Design the removable cable side of a robot's forked forearm. Origin: wrist centre; x along the bend axis, y rearward.

- It joins the main casting on x = 0, and ends at y = 128 against the neck. There: M4 threads at y = 76 and 114, z = ±30; 5 mm dowels at y = 121, z = ±39.
- The wrist's trunnion, 38 mm, sits on the bend axis; its flange lies on x = 44 with four M3 on a 48 mm circle.
- The wrist turns inside x = 29.5, radius 36; its rear cap sweeps radius 58 within x = 24, and its tool drive reaches x = 35 outside radius 41.
- The bend motor, 40 square, centred at y = 90, reaches x = 43.4.
- A 5 mm stop pin passes through at y = −25 and takes 640 N; its head, 7 mm wide and 3 high, sinks in under the trunnion's flange.
- A cover seats on x = 44: nose radius 38 at y = 0, heel radius 43 at y = 106; M3 at y = 44, z = ±29.
- Under the cover the harness needs an M3 for a tie mount at y = 48, z = 13, an M4 for an earth screw at y = 48, z = −16, and two M3 for a cable bracket at y = 122, z = −9 and −16.
- A 3 mm gauge pin passes through at y = 0, z = 32 into the wrist, to set its zero.
- A screwdriver reaches the forearm's roll drive through a 34 mm hole along x = z = 0, half of it in each casting; a plug shuts it.

The wrist pushes sideways with up to 120 N. Quantity: 4,000 a year.

The trunnion's bore must line up with the bend axis in the main casting, so I cut the joint face, the dowel seats and that bore in one set-up. One dowel gets a reamed hole and the other a short slot, which takes up the scatter in their distance.

The hollow form suits A356, gravity die cast flat round one sand core that leaves the motor's bay. At the bend axis the wall is 13.5 mm thick, for the trunnion and the stop pin. Behind it the wall thins to about 7, to clear the moving wrist. There 120 N × 61.5 mm on a section 78 × 6.7 mm gives 13 MPa, which is low for a casting.

Each M4 screw has its own boss of 7 mm radius, and its head sinks until 8 mm of metal is left under it, so M4 × 16 is enough. The joint bears on an inner land only; round it a 0.6 mm seam hides the mismatch of the two cast skins.

CAD program (CadQuery, mm):

```python
"""Fork cheek. The cable side, which carries the wrist's trunnion."""

from math import acos, atan2, cos, hypot, pi, radians, sin, tan
import cadquery as cq

PITCH = {3: 0.5, 4: 0.7, 5: 0.8, 6: 1, 8: 1.25, 10: 1.5}
CLEAR = {3: 3.4, 4: 4.5, 5: 5.5, 6: 6.6, 8: 9}


def polar(r, angle, centre=(0, 0)):
    return centre[0] + r * cos(radians(angle)), centre[1] + r * sin(radians(angle))


def circle_of(d, count, start=0, centre=(0, 0)):
    return [polar(d / 2, start + 360 * k / count, centre) for k in range(count)]


def corners(a, b, centre=(0, 0)):
    return [(centre[0] + i * a / 2, centre[1] + j * b / 2) for i, j in ((-1, -1), (1, -1), (1, 1), (-1, 1))]


DRAFT = 1.2
STOP_DOWEL = (5, 14)
BRACKET_HOLES = (11, 18)
FORK_HALF, FORK_GAP, FORK_CROTCH, FORK_CROTCH_R, FORK_R = 44, 30.5, 61.5, 11, 38  # the crotch lies just behind the sweep of the wrist cap
FORK_RELIEF = 36.5  # half the gap behind the hubs, where the flange's reducer swings in
CROTCH_FLAT, CROTCH_RAKE = 20, 20  # above and below this height the crotch falls back by this angle, clear of that reducer
FORK_SIDE = [(0, 0, FORK_R), (106, 0, 43)]  # the outline under the covers: y, z and radius of its nose and of its heel
FORK_CROWN = [(0, 0, FORK_R + 0.5), (134, 0, 47.5)]  # and on the middle plane, where the heel runs out into the round neck
FORK_SPLIT, FORK_SEAM = 128, 0.6  # the cable side is a casting of its own, which parts on the middle plane back to the neck; the width of the seam
FORK_LAND = [(134, 46), (FORK_CROTCH + 9, 41.5), (FORK_CROTCH + 1.5, CROTCH_FLAT), (FORK_CROTCH + 1.5, -CROTCH_FLAT), (FORK_CROTCH + 9, -41.5), (134, -46)]  # it bears inside this outline, so that the seam hides the mismatch of the cast skins
FORK_COVER_SCREWS = [(44, -29), (44, 29)]
MOTOR_5_Y = 90
FORK_ROOM, FORK_ROOM_R = (FORK_CROTCH + 4.5, 134, 74), (18, 28)  # from y, to y, high; its front and rear corners
FORK_BOLTS, FORK_BOSS_R, FORK_PINS = corners(38, 60, (95, 0)), 7, [(121, -39), (121, 39)]  # they join the two castings
PIN_D, PIN_SEAT = 5, 7
FORK_ACCESS_D = 34  # the screwdriver's way along y to the screws of the forearm's roll drive
FORK_IDLE_D = 38
TRUNNION_BOLTS, FORK_SADDLE = circle_of(48, 4, 45), (48, 13)
FORK_EARTH_TAP = (48, -16)
FORK_BRACKET, FORK_LEDGE = (122, 2), 8  # the harness is tied where it branches to the plugs; the bracket's ledge is this thick
FORK_BRACKET_TAPS = [(FORK_BRACKET[0], FORK_BRACKET[1] - s) for s in BRACKET_HOLES]
BEND_STOP_R = 25
BEND_PIN_HEAD = (7, 3)  # it is shut in between its counterbore and the trunnion's flange
FORK_ZERO_PIN = (0, 32)  # at zero a gauge pin goes through it into the wrist


def hull(x, circles):
    """The wire at x that a string stretched round circles (y, z, radius) makes; they are listed anticlockwise."""
    pairs = list(zip(circles, circles[1:] + circles[:1]))
    normals = [atan2(q[1] - p[1], q[0] - p[0]) - acos((p[2] - q[2]) / hypot(q[0] - p[0], q[1] - p[1])) for p, q in pairs]

    def rim(k, angle):
        a, b, r = circles[k % len(circles)]
        return a + r * cos(angle), b + r * sin(angle)

    wire = cq.Workplane("YZ", origin=(x, 0, 0)).moveTo(*rim(0, normals[-1]))
    for k, leave in enumerate(normals):
        come = normals[k - 1]
        wire = wire.threePointArc(rim(k, come + (leave - come) % (2 * pi) / 2), rim(k, leave)).lineTo(*rim(k + 1, leave))
    return wire.close()


def oblong(a, b, r):
    return cq.Sketch().rect(a, b).vertices().fillet(r)


def blind_hole(d, depth, drill_d, drill_depth):
    """A hole down along -z, with the drill's deeper core and tip below it; threads stand at their major diameter."""
    r, core = d / 2, drill_d / 2
    return (
        cq.Workplane("XZ")
        .polyline([(0, 0), (r, 0), (r, -depth), (core, -depth), (core, -drill_depth), (0, -drill_depth - core * tan(radians(20)))])
        .close()
        .revolve(360, (0, 0, 0), (0, 1, 0))
        .val()
    )


def fork_flank(x):
    """The forearm's outline at x. It swells from the covers' rims to the middle plane."""
    swell = 1 - (x / FORK_HALF) ** 2
    return hull(x, [[a + (b - a) * swell for a, b in zip(rim, middle)] for rim, middle in zip(FORK_SIDE, FORK_CROWN)])


def fork_crotch():
    """The gap between the cheeks, which leaves the hubs standing."""
    high = 60
    grow = high * tan(radians(DRAFT))
    a, b = 2 * FORK_RELIEF, 2 * (FORK_CROTCH + 20)
    gap = (
        cq.Workplane("XY", origin=(0, -20, 0))
        .placeSketch(
            oblong(a, b, FORK_CROTCH_R),
            oblong(a + 2 * grow, b + 2 * grow, FORK_CROTCH_R + grow).moved(cq.Location((0, 0, high))),
        )
        .loft(ruled=True)
    )
    rake = cq.Plane(origin=(0, FORK_CROTCH, CROTCH_FLAT), xDir=(1, 0, 0), normal=(0, tan(radians(CROTCH_RAKE)), 1))
    gap = gap.union(cq.Workplane(rake).center(0, -15).placeSketch(oblong(a - 1, 30, FORK_CROTCH_R)).extrude(40))
    hub = cq.Workplane("YZ", origin=(FORK_GAP, 0, 0)).circle(FORK_CROWN[0][2]).extrude(FORK_HALF)
    return gap.union(gap.mirror("XY")).cut(hub)


def fork_cheek_room():
    """The bay of motor 5, open to the cable side, with a boss for each screw that joins the castings
    and the ledge of the cable bracket"""
    (front, back, high), (front_r, rear_r) = FORK_ROOM, FORK_ROOM_R
    start, long = -1, FORK_HALF + 2
    room = (
        cq.Workplane("YZ", origin=(start, 0, 0))
        .center((front + back) / 2, 0)
        .rect(back - front, high)
        .extrude(long)
        .edges("|X and <Y")
        .fillet(front_r)
        .edges("|X and >Y")
        .fillet(rear_r)
    )
    for y, z in FORK_BOLTS:
        room = room.cut(hull(start, [(y, z, FORK_BOSS_R), (y + (y - MOTOR_5_Y) / 4, 1.3 * z, FORK_BOSS_R + 4)]).extrude(long))
    y, z = FORK_BRACKET_TAPS[0]
    ledge = (
        cq.Workplane("YZ", origin=(FORK_HALF - FORK_LEDGE, 0, 0))
        .moveTo(y - 6, -high / 2)
        .rect(back - y + 6, z + 5 + high / 2, centered=False)
        .extrude(FORK_LEDGE + 5)
        .edges("|X and <Y and >Z")
        .fillet(4)
    )
    return room.cut(ledge)


# The share of the forearm that is the fork's cheek
flanks = cq.Solid.makeLoft([fork_flank(x).val() for x in (-FORK_HALF - 4.5, 0, FORK_HALF + 4.5)])
share = (
    cq.Workplane("XY")
    .box(FORK_HALF, 2 * FORK_R + FORK_SPLIT - FORK_SEAM, 120, centered=(False, False, True))
    .translate((0, -2 * FORK_R, 0))
)
half = cq.Workplane(obj=flanks).intersect(share).cut(fork_crotch()).cut(fork_cheek_room())

# The seam round the land
half = half.cut(cq.Workplane("YZ").rect(400, 200).polyline(FORK_LAND).close().extrude(FORK_SEAM))

# The screwdriver's way
half = half.cut(
    cq.Workplane("XZ", origin=(0, FORK_CROTCH, 0)).circle(FORK_ACCESS_D / 2).extrude(-(FORK_ROOM[0] - FORK_CROTCH + 2))
)

# Bores and holes from the cable side
trunnion_tap = blind_hole(3, 7, 3 - PITCH[3], 7 + 2.5 * PITCH[3])
half = (
    half.copyWorkplane(cq.Workplane("YZ", origin=(FORK_HALF, 0, 0)))
    .pushPoints([(0, 0)])
    .hole(FORK_IDLE_D)
    .pushPoints(FORK_BOLTS)
    .cboreHole(CLEAR[4], 8, FORK_HALF - 8)
    .pushPoints(TRUNNION_BOLTS)
    .cutEach(lambda loc: trunnion_tap.moved(loc), True)
    .pushPoints(FORK_COVER_SCREWS + [FORK_SADDLE])
    .hole(3, 10)
    .pushPoints(FORK_BRACKET_TAPS)
    .hole(3, FORK_LEDGE)
    .pushPoints([FORK_EARTH_TAP])
    .hole(4, 10)
    .pushPoints([polar(BEND_STOP_R, 180)])
    .cboreHole(STOP_DOWEL[0], BEND_PIN_HEAD[0] + 0.5, BEND_PIN_HEAD[1] + 0.1)
    .pushPoints([FORK_ZERO_PIN])
    .hole(3)
)

# The seats of two dowels: a reamed hole, and a short slot that points at it and takes up the scatter of their distance
pin_hole = (
    cq.Workplane(obj=blind_hole(PIN_D, PIN_SEAT, PIN_D - 0.2, PIN_SEAT + 1))
    .rotate((0, 0, 0), (0, 1, 0), -90)
    .translate((0, *FORK_PINS[0]))
)
pin_slot = cq.Workplane("YZ").center(*FORK_PINS[1]).slot2D(PIN_D + 2, PIN_D, 90).extrude(PIN_SEAT)
half = half.cut(pin_hole).cut(pin_slot)

result = half
```
